Each of the two hinges on a control box's door needs a removable pin, 240 a year, so that the door can be taken off for service. The pin stands upright through three knuckles with 4.3 mm bores, which make a stack 80 mm long, and it must not drop out or work upward. It goes in from above, where the lower hinge has 90 mm of free height over the stack; a push on the open door loads the middle knuckle with 470 N, and the air is that of an indoor workshop.

A plain rod would fall through, and a bent one would need more height to go in. I head a piece of 4 mm stainless 304 wire: the head, 6 mm across and 1.5 mm high, rests on the top knuckle. Stainless needs no coating that would wear in the bore.

The shank is 83 mm long, so the whole pin measures 84.5 mm and passes into the 90 mm above the lower hinge. A groove turned to 3.2 mm diameter begins 0.6 mm below the stack and takes a standard E-clip, which stops the pin from rising and comes off with a screwdriver. Below the groove 1.75 mm of shank remains to back the clip. The tip has a 0.3 mm chamfer to find the knuckles.

In double shear, 470 N over two areas of 12.6 mm² is 19 MPa.

The part in build123d (millimetres):

```python
"""Hinge pin. Headed wire, grooved for a clip under the lower knuckle."""

from build123d import *

PIN_D, PIN_HEAD, PIN_TAIL, PIN_PLAY, PIN_EDGE = 4, (6, 1.5), 3, 0.6, 0.3
PIN_CLIP = (3.2, 7, 0.6, 2.7)  # DIN 6799 size 3.2: groove, outside, thickness, mouth
GROOVE_PLAY = 0.05
HINGE_L = 80
UP, DOWN = (Align.CENTER, Align.CENTER, Align.MIN), (Align.CENTER, Align.CENTER, Align.MAX)
CUT = Mode.SUBTRACT

with BuildPart() as pin:
    with Locations((0, 0, HINGE_L / 2)):
        Cylinder(PIN_D / 2, HINGE_L + PIN_TAIL, align=DOWN)
        Cylinder(PIN_HEAD[0] / 2, PIN_HEAD[1], align=UP)
    with BuildSketch(Plane.XY.offset(-HINGE_L / 2 - PIN_PLAY)):
        Circle(PIN_D)
        Circle(PIN_CLIP[0] / 2, mode=CUT)
    extrude(amount=-PIN_CLIP[2] - GROOVE_PLAY, mode=CUT)
    chamfer(pin.edges().sort_by(Axis.Z)[0], PIN_EDGE)

result = pin.part
```
